Between the two prongs of a robot's upper arm lies the elbow motor, out in the paint mist, and it needs a tight enclosure that is part of the arm's purged room at 5 mbar. The prongs have facing bores of 65.1, with 123 mm of open gap between them; one seat is 12 deep to its shoulder, and in the other, which is open right through and lets the enclosure in, at most 10 may be filled, because an air passage crosses beyond. The motor is 55 across, hangs from its own flange, shifts by 1.5 to each side to tension its belt and is drawn out lengthwise for repair, and a 3 mm air tube runs beside it. Forty a year will do.

This piece isn't counted on for strength: the motor hangs from its own flange. It only has to close the gap, fit the bores and leave room inside, so plain 6061 tube is enough. Sawing it to length isn't: drawn tube of this size can be about 0.15 over, and then it won't enter a bore of 65.1. So it is turned and bored from tube of 70 x 5, with the outside held to 65 +0/-0.05.

The outside is 65, which leaves 0.1 in the bores for adhesive. The bond holds the tube and seals it at the same time, with no flange or screws. But adhesive can insulate the tube from the arm, and a charged tube could spark in the paint mist. So a dot of conductive adhesive joins its bare end to the bore's wall in the open seat, where 2 mm of the wall stay free beyond the end; both are first wiped clean of the other adhesive. Once the dot has set, the resistance to the arm is measured: at most 1 megohm.

A wall of 1.5 gives 62 inside. The motor then has 3.5 mm all round, and still 2 mm when it is pushed to one end of its adjustment. The air tube fits to the side of that shift, where the gap stays about 3.5.

The length is 143: 12 in the deep seat, 123 across the gap and 8 in the other seat, which stays 2 short of the air passage. The outside is painted only after the tube is bonded in, and only between the prongs: a coat of 0.06 would make it 65.12, too thick to pass the bore, and the adhesive needs bare metal.

The model has the bare tube at its nominal sizes. The turning with its tolerance, the conductive dot with its resistance check, and the painting after bonding, only between the prongs, stand in its comments.

The model, in build123d:

```python
"""Motor sleeve."""

from types import SimpleNamespace as Sizes
from build123d import *

ELBOW = Sizes(
    r=75, length=181, span=106, rim=11, screw=4, hub=67, hub_r=73, ring=69, cheek=96, far=-96,
    skirt=7, crown=22, flat_r=52, dome=14,
    cover_rim=13,  # wider than the gasket, for a sound wall behind the screws' seats
    flange_d=107, flange_t=10, flange_pcd=96, flange_m=5, flange_n=10, body_d=86, gear_length=52,  # cup gear, size 25
    out_d=60, out_pcd=42, out_m=8, out_seat=15, out_washer=0, spline_d=64, seal_d=100, far_boss=138, floor=11, plug_z=76,
    motor_at=140, motor_turn=45, teeth=20, belt=12, cheek_dowel=6,
    nozzle=(131, 30), vent=(118, -27), middle=180, zero=(67, 210), zero_d=6,
    cheek_screws=[(111, 55), (138, 45), (138, -45), (111, -55)], cheek_dowels=[(125, 51), (125, -51)],
)
FAR_SKIN = 6
FAR_BACK = 7
DUCT = (52, 24)  # the harness's way through the far prong, with room for its plugs: width, height
DUCT_ROOF = ELBOW.far + FAR_BACK + DUCT[1]
SLEEVE_D = 65  # turned to +0/-0.05, for bores of 65.1
SLEEVE_WALL = 1.5
SLEEVE_Z = (DUCT_ROOF + FAR_SKIN, 84)
UP = (Align.CENTER, Align.CENTER, Align.MIN)
CUT = Mode.SUBTRACT
d = SLEEVE_D
length = SLEEVE_Z[1] - SLEEVE_Z[0]
bore_d = SLEEVE_D - 2 * SLEEVE_WALL

# Bonded in bare; a dot of conductive adhesive joins its end to the open seat's wall, for at most 1 megohm to the arm.
# Painted only after that, outside and between the prongs.
with BuildPart() as piece:
    Cylinder(d / 2, length, align=UP)
    Cylinder(bore_d / 2, length, align=UP, mode=CUT)

result = piece.part
```
